A lifting frame stands on a square tube by two posts. This part joins one post to the tube and must come off with ordinary spanners. The datum is the post's axis.

Requirements:
- Above: a hollow post, 40 mm square, permanently joined and closed at its other end. Hot gas must be able to escape from it during joining.
- Below: a flat seat made of the 60 mm tube and a 16 mm bar along each side. The bars have M8 threads 38 mm to either side of the axis and 27 mm before and behind it, along the tube.
- Load: 4.3 kN upward, together with a bending moment of 0.9 kN m in the plane of post and tube.
- Indoor use with sawdust; 240 pieces a year.

The moment governs. Across the 54 mm bolt pitch it pulls 16.7 kN on two bolts, and the lift adds 1.1 kN to each, so one bolt carries about 9.4 kN. That force acts 18 mm outside the post's face and bends half the plate's length, 44 mm.

At 12.7 mm thick the stress is 143 MPa. An 8 mm plate would reach 361 MPa, beyond the yield of S355.

The outline is a plain 98 × 88 mm rectangle with 4 mm corners, laser-cut from plate. It covers both bars and leaves a shelf round the post for the weld. Four 9 mm holes clear the M8 bolts. A fifth, in the middle, vents the post while it is welded.

The model, in FreeCAD:

```python
"""Foot."""

import FreeCAD as App
import Part
from FreeCAD import Vector

T_HEAVY = 12.7
CLEAR = {3: 3.4, 4: 4.5, 6: 6.6, 8: 9, 10: 11}  # ISO 273 clearance holes
TUBE = 60
FOOT_W = 98
FOOT_L = 88
FOOT_BAR = 16
FOOT_BOLTS = (TUBE + FOOT_BAR, 54)


def rounded(width, height, radius, thickness):
    box = Part.makeBox(width, height, thickness, Vector(-width / 2, -height / 2, 0))
    corners = [e for e in box.Edges if abs(e.CenterOfMass.z - thickness / 2) < 1e-6]
    return box.makeFillet(radius, corners)


plate = rounded(FOOT_W, FOOT_L, 4, T_HEAVY)

points = [(x * FOOT_BOLTS[0] / 2, y * FOOT_BOLTS[1] / 2) for x in (-1, 1) for y in (-1, 1)]
points.append((0, 0))  # vents the post
holes = [Part.makeCylinder(CLEAR[8] / 2, T_HEAVY + 2, Vector(x, y, -1)) for x, y in points]

result = plate.cut(holes)
Part.show(result)
```
